So that a tracking camera can follow a patient's spine during surgery, four reflecting spheres must stand in a fixed pattern on a clamp that bites a vertebra. The clamp's top is 15 mm wide and runs from -14 to +16 mm along its length; on its middle line it has M3 threads at 0 and 10 mm, and at -10 mm an M4 screw that is turned from above and must stay free. Each sphere has an M3 stud 4 mm long, the camera needs spheres at least 50 mm apart with all six spacings differing by 4 mm or more, a pointed probe needs a spot to be checked in, the whole should stay within 140 × 120 mm and go through steam sterilising, and 40 are needed a year.

All four spheres can stand in one plane, so a flat cross is enough: laser cut from 5 mm 6061-T6, tumbled, and anodised black so that only the spheres reflect.

The spheres sit at -48 and +62 mm along the clamp, and -32 and +58 mm across it. The spacings come to 58, 70, 75, 85, 90 and 110 mm. The closest two differ by 5 mm, so the camera can't mistake one sphere for another.

The arms are 9 mm wide and the plate weighs under 30 g, which spares the bone. Its 5 mm thickness gives the 4 mm studs full thread.

A 32 × 15 mm pad in the middle covers the clamp's top. Two countersunk M3 holes fix it without heads in the way, and a 4.5 mm hole lets the clamp's screw through. On the longer cross arm, 22 mm from the middle, a 90° cone, 4 mm wide and 2 mm deep, takes the probe's tip. It ends in a point, which holds the tip in one place. The probe's 2.5 mm needle narrows to its point over 5 mm, so with a 1 mm hole at the cone's bottom the point would drop 2 mm past the hole's rim, and leaning the probe by 15° would swing it 0.5 mm aside.

The part in FreeCAD (millimetres):

```python
"""Reference frame."""

import FreeCAD as App
import Part
from FreeCAD import Vector

REFERENCE = dict(markers=((-48, 0), (62, 0), (0, -32), (0, 58)), arm=9, t=5, divot=(0, 22), divot_d=4)
CLAMP = dict(w=32, t=15, fixings=(0, 10))
JAW = dict(screw=4, lever=10)
CLEAR = {3: 3.4, 4: 4.5}
Z = Vector(0, 0, 1)


def slot(start, end, width, thickness):
    """A bar with round ends, centred on these two points."""
    tip = (end - start).normalize() * (width / 2)
    side = Vector(-tip.y, tip.x, 0)
    outline = Part.Wire([
        Part.LineSegment(start - side, end - side).toShape(),
        Part.Arc(end - side, end + tip, end + side).toShape(),
        Part.LineSegment(end + side, start + side).toShape(),
        Part.Arc(start + side, start - tip, start - side).toShape(),
    ])
    return Part.Face(outline).extrude(Z * thickness)


def hole(x, y, d, thickness):
    """A cutter that goes right through the plate."""
    return Part.makeCylinder(d / 2, thickness + 2, Vector(x, y, -1))


def cone(x, y, d, top):
    """A cutter for a 90° cone that is d wide at the top of the plate."""
    return Part.makeCone(0, d, d, Vector(x, y, top - d / 2))  # its upper half lies above the plate


def reference_frame():
    """The cross that is clamped to a vertebra, so that the tracker follows the patient. The probe's tip is checked in its divot before each use."""
    R = REFERENCE
    t = R["t"]
    left, right, front, back = [Vector(x, y, 0) for x, y in R["markers"]]

    w, h = CLAMP["w"], CLAMP["t"]
    middle = Part.makeBox(w, h, t, Vector(-w / 2, -h / 2, 0))
    middle = middle.makeFillet(3, [e for e in middle.Edges if abs(e.Length - t) < 1e-6])
    arms = [slot(left, right, R["arm"], t), slot(front, back, R["arm"], t)]
    plate = middle.multiFuse(arms).removeSplitter()

    for x, y in R["markers"]:
        plate = plate.cut(hole(x, y, 3, t))
    for x in CLAMP["fixings"]:
        plate = plate.cut(hole(x, 0, CLEAR[3], t))
        plate = plate.cut(cone(x, 0, 2.24 * 3, t))
    return plate.cut(hole(-JAW["lever"], 0, CLEAR[JAW["screw"]], t))


def make_reference_frame():
    """Its divot is a 90° cone that ends in a point, so that the probe's tip stays in place when the probe leans."""
    R = REFERENCE
    return reference_frame().cut(cone(*R["divot"], R["divot_d"], R["t"]))


result = make_reference_frame()
Part.show(result)
```
